The tilting camera of a drone hangs between two yoke halves. Yours is the left one, the free pivot. Origin on the tilt axis at the head's middle; x left, y aft, z up; mm.

- Head: end face at x = 11.3, with a 5.15 bore open from there in to x = 9.1. It turns 100° and weighs 4 g.
- Right half: its crossbar meets you at x = 11.55, with pilots for 1.4 screws at (y, z) = (18.7, 10.9) and (18.7, -6.7).
- A mounting plate rests on top at z = 13.6. Its lug lies against your outer face at x = 12.65 and shares the upper screw.
- A glued cap closes the outside at x = 17, slanting in behind y = 12 to x = 14.9 at y = 20.8. Its outline is a circle of radius 8.2 at the pivot and one of 7.45 at y = 12.25, joined by tangents.
- The camera's 1 mm lead must come out through the pivot and return inward at y = 12.25. Both its ends are too big to thread.

One per craft, 100,000 a year.

The lead decides this part. A hollow spigot lets it leave on the axis, where tilting only twists it. Because its ends cannot be threaded, a slit 1.3 mm wide runs from the spigot's bore back to a 6 mm hole at y = 12.25. The lead is laid in sideways and turns back through that hole.

The spigot is 5 mm across, 0.15 mm under the head's bore, and ends at x = 8.8 with a small chamfer. Its own bore is about 3 mm, which leaves a wall near 1 mm; that is plenty for a 4 g head.

Round the pivot a shallow housing with walls of about 1 mm follows the cap's outline and hides the lead. Behind it a flat plate, 1.1 mm thick, runs from z = -8.7 to 13.6. It has two clearance holes for the screws, and its top edge meets the mounting plate. I mould the whole in ABS; everything draws along the tilt axis, so no slide is needed.

The model, in CadQuery:

```python
"""Pivot yoke."""

import math
import cadquery as cq

DRAFT = 1
RIB_DRAFT = 0.6  # ribs, bosses and bores
CLEAR = 1.6
BARREL_R = 8.3
HEAD_ROOM = (18.2, 12.8, 2)
YOKE_X, YOKE_T, RIM_X, CAP_X, CAP_END_X = 11.55, 1.1, 17, 18.3, 16.2
MODULE = 0.5
GEAR_TEETH = 26
PINION_TEETH = 23
SERVO_Y = MODULE * (GEAR_TEETH + PINION_TEETH) / 2
ARM_END_R = 7.55
JOURNAL_D = 5
LEAD_BORE = 3
LEAD_SLIT = 1.3
TOWER = (8.7, 20.8, -8.7, 13.6)  # the yoke behind the head: y, y, z, z
YOKE_SCREWS = [(18.7, 10.9), (18.7, -6.7)]

WEB_X = YOKE_X + YOKE_T
JOURNAL_X = HEAD_ROOM[0] / 2


def tan(degrees):
    return math.tan(math.radians(degrees))


def barrel_outline(plane, inset=0):
    """Seen along the tilt axis: the barrel, and the arm that runs back to the hole where the lead returns."""
    fall = math.asin((BARREL_R - ARM_END_R) / SERVO_Y)
    front, back = BARREL_R - inset, ARM_END_R - inset
    y0, z0 = front * math.sin(fall), front * math.cos(fall)
    y1, z1 = SERVO_Y + back * math.sin(fall), back * math.cos(fall)
    return (
        cq.Workplane(plane)
        .moveTo(y0, -z0)
        .lineTo(y1, -z1)
        .threePointArc((SERVO_Y + back, 0), (y1, z1))
        .lineTo(y0, z0)
        .threePointArc((-front, 0), (y0, -z0))
        .close()
    )


def under_cap():
    """All that lies inside the left cap, which bends inward behind the barrel."""
    end, x = SERVO_Y + ARM_END_R + 1, CAP_END_X - CAP_X + RIM_X
    return (
        cq.Workplane("XY")
        .polyline([(0, -20), (RIM_X, -20), (RIM_X, SERVO_Y - 0.3), (x, end), (x, 35), (0, 35)])
        .close()
        .extrude(20, both=True)
    )


def yoke_side():
    """The barrel's shell and the tower behind the head."""
    barrel = barrel_outline(cq.Plane((YOKE_X, 0, 0), (0, 1, 0), (1, 0, 0))).extrude(RIM_X - YOKE_X, taper=DRAFT)
    y0, y1, z0, z1 = TOWER
    tower = (
        cq.Workplane("YZ", origin=(YOKE_X, (y0 + y1) / 2, (z0 + z1) / 2))
        .rect(y1 - y0, z1 - z0)
        .extrude(YOKE_T)
        .edges("|X")
        .fillet(1)
    )
    # the pocket is 1.05 inside the barrel at its floor and widens toward the cap
    depth = CAP_X - WEB_X
    pocket = barrel_outline(
        cq.Plane((CAP_X, 0, 0), (0, 1, 0), (-1, 0, 0)), 1.05 - depth * tan(RIB_DRAFT)
    ).extrude(depth, taper=RIB_DRAFT)
    return barrel.intersect(under_cap()).union(tower).cut(pocket)


def lead_slit():
    """The camera's lead is laid in sideways, so that neither of its ends has to pass the spigot."""
    start = JOURNAL_X - 0.3
    length = WEB_X - start
    spread = 2 * length * tan(RIB_DRAFT)
    return (
        cq.Workplane("YZ", origin=(start, SERVO_Y / 2, 0))
        .rect(SERVO_Y + spread, LEAD_SLIT + spread)
        .extrude(length, taper=RIB_DRAFT)
    )


journal = (
    cq.Workplane("XY")
    .polyline([
        (YOKE_X, 0),
        (YOKE_X, JOURNAL_D / 2),
        (JOURNAL_X, JOURNAL_D / 2),
        (JOURNAL_X - 0.3, JOURNAL_D / 2 - 0.3),
        (JOURNAL_X - 0.3, 0),
    ])
    .close()
    .revolve(360, (0, 0, 0), (1, 0, 0))
)

# the camera lead's way
lead_r = (LEAD_BORE + 0.1) / 2
lead_bore = cq.Workplane(
    obj=cq.Solid.makeCone(lead_r, lead_r - 6 * tan(RIB_DRAFT), 6, cq.Vector(14, 0, 0), cq.Vector(-1, 0, 0))
)
lead_return = cq.Workplane("YZ", origin=(10, SERVO_Y, 0)).circle(3).extrude(4)

screws = cq.Workplane("YZ", origin=(10, 0, 0)).pushPoints(YOKE_SCREWS).circle(CLEAR / 2).extrude(WEB_X - 10)

result = (
    yoke_side()
    .union(journal)
    .cut(lead_bore)
    .cut(lead_return)
    .cut(lead_slit())
    .cut(screws)
)
```
